A sealed camera looks down through a hole in a floor vehicle's base plate and reads codes on the floor. We need the piece that closes the base around its view against dust and splashes (IP54, -20 to 50 °C). Nothing may lie across the view, since a pane would mirror the lamp.

Heights count up from the plate's underside, on the camera's axis:
- The plate is 10 mm thick, with a 72 mm hole.
- The camera's ring light is 46 mm across and reaches from 39 to 43 mm, where the camera's flat face begins.
- The lens opening, 14 mm wide, lies at 36 mm. It must see a patch 70 mm across on the floor, 20 mm below the datum.
- From 14 mm up, a bracket's flat wall stands 25 mm in front of the axis.

The camera is fitted before this piece. We build 1,000 vehicles a year.

The piece has to seal on two different things: a flat steel plate and a round lamp. A soft funnel does both, so I mould it in matt black TPE, which also throws little of the lamp's light back.

An 82 mm flange, 1.4 mm thick, is bonded under the plate, 5 mm beyond the hole all round. It goes on from below, after the camera. From there a cone runs up through the hole into a neck. The line from the lens's edge to the edge of the floor patch passes 20 mm from the axis at the plate's top. The cone is 23.3 mm there, so the view stays free.

At the top, a bead of 44.6 mm grips the 46 mm ring light, stretched by 3 %. A 0.5 mm chamfer above it leads the lamp in, and below it the bore widens to 46 mm. The neck's wall is 1.4 mm, so its outside stays within 24.7 mm and clears the bracket; only the stretched bead just touches it. The gate sits on the flange, away from the bead.

The model, in build123d:

```python
"""Camera boot. Grips the sealed camera's ring light, and shuts the base round it. The camera sees the floor through no pane that could mirror its lamp."""

import math
from build123d import *

UP = (0, 0, 1)
PITCH = {3: 0.5, 4: 0.7, 5: 0.8, 6: 1, 8: 1.25, 10: 1.5}
LEAD = 0.5  # lead-in chamfers
CHASSIS_Z = 20
CHASSIS_T = 10
CAMERA_Z = 63
CAMERA_VIEW, RING_LIGHT_D, BOOT_T, BOOT_FLANGE, BOOT_BEAD = 72, 46, 1.4, 82, 44.6  # the ring light stretches the bead by 3 %


def outline(points, plane=Plane.XY):
    """A closed sketch through (u, v) corners; a third number rounds that corner, or chamfers it if negative."""
    corners = [Vector(*p[:2]) for p in points]
    if sum(a.cross(b).Z for a, b in zip(corners, corners[1:] + corners[:1])) < 0:
        return outline(points[::-1], plane)
    turns = []
    for k, (p, c) in enumerate(zip(points, corners)):
        size = p[2] if len(p) > 2 else 0
        a, b = (corners[k - 1] - c).normalized(), (corners[(k + 1) % len(points)] - c).normalized()
        half = math.radians(a.get_angle(b)) / 2
        if size > 0:
            back = size / math.tan(half)
            turns.append([c + a * back, c + (a + b).normalized() * (size / math.sin(half) - size), c + b * back])
        else:
            turns.append([c - a * size, c - b * size] if size else [c])
    edges = []
    for turn, following in zip(turns, turns[1:] + turns[:1]):
        if len(turn) > 1:
            edges.append((Edge.make_three_point_arc if len(turn) == 3 else Edge.make_line)(*turn))
        if (following[0] - turn[-1]).length > 1e-6:
            edges.append(Edge.make_line(turn[-1], following[0]))
    return plane * Face(Wire(edges))


def section(points):
    """Half the section of a round piece, as (radius, z)."""
    return outline(points, Plane.XZ)


def at(point, way=UP):
    """The place at a point whose z axis runs along a way."""
    return Plane(point, z_dir=way).location


def pilot(hole):
    """Diameter and full depth of the drill that goes ahead of a hole's tap or reamer."""
    if hole.kind == "tap":
        return round(hole.d - PITCH[hole.d] + 0.01, 1), hole.depth + 3 * PITCH[hole.d]
    return (round(hole.d - 0.21, 1), hole.depth + 1) if hole.kind == "ream" else (hole.d, hole.depth)


def bores(holes, jig=False):
    """What the drills, taps and countersinks take away. In a jig the reamer goes as deep as the drill."""
    cuts = []
    for hole in holes:
        r, (d, deep) = hole.d / 2, pilot(hole)
        if jig and hole.kind == "ream":
            d = hole.d
        mouth = [(hole.sink / 2, 0.5), (hole.sink / 2, 0), (r, r - hole.sink / 2)] if hole.sink else [(r, 0.5)]
        end = [(r, -hole.depth), (d / 2, -hole.depth), (d / 2, -deep), (0, -deep - 0.3 * d)] if hole.blind else [(r, -hole.depth - 0.5), (0, -hole.depth - 0.5)]
        cuts.append(at(hole.at, -Vector(hole.along)) * Solid.revolve(section([(0, 0.5), *mouth, *dict.fromkeys(end)]), 360, Axis.Z))
    return cuts


BOOT_TOP = CAMERA_Z - CHASSIS_Z - 0.2
BOOT_INSIDE = [(CAMERA_VIEW / 2 - 1, -BOOT_T), (RING_LIGHT_D / 2 + 0.3, CHASSIS_T), (RING_LIGHT_D / 2, BOOT_TOP - 5), (BOOT_BEAD / 2, BOOT_TOP - 2.8), (BOOT_BEAD / 2, BOOT_TOP - LEAD)]


def turned(profile, holes=()):
    with BuildPart() as piece:
        revolve(section(profile), Axis.Z)
        if holes:
            add(bores(holes), mode=Mode.SUBTRACT)
    return piece.part


(waist, low), (neck, _) = BOOT_INSIDE[1:3]

result = turned([*BOOT_INSIDE, (BOOT_BEAD / 2 + LEAD, BOOT_TOP), (neck + BOOT_T, BOOT_TOP), (waist + BOOT_T, low + 0.6), (CAMERA_VIEW / 2 - 0.4, 0), (BOOT_FLANGE / 2, 0), (BOOT_FLANGE / 2, -BOOT_T)])
```
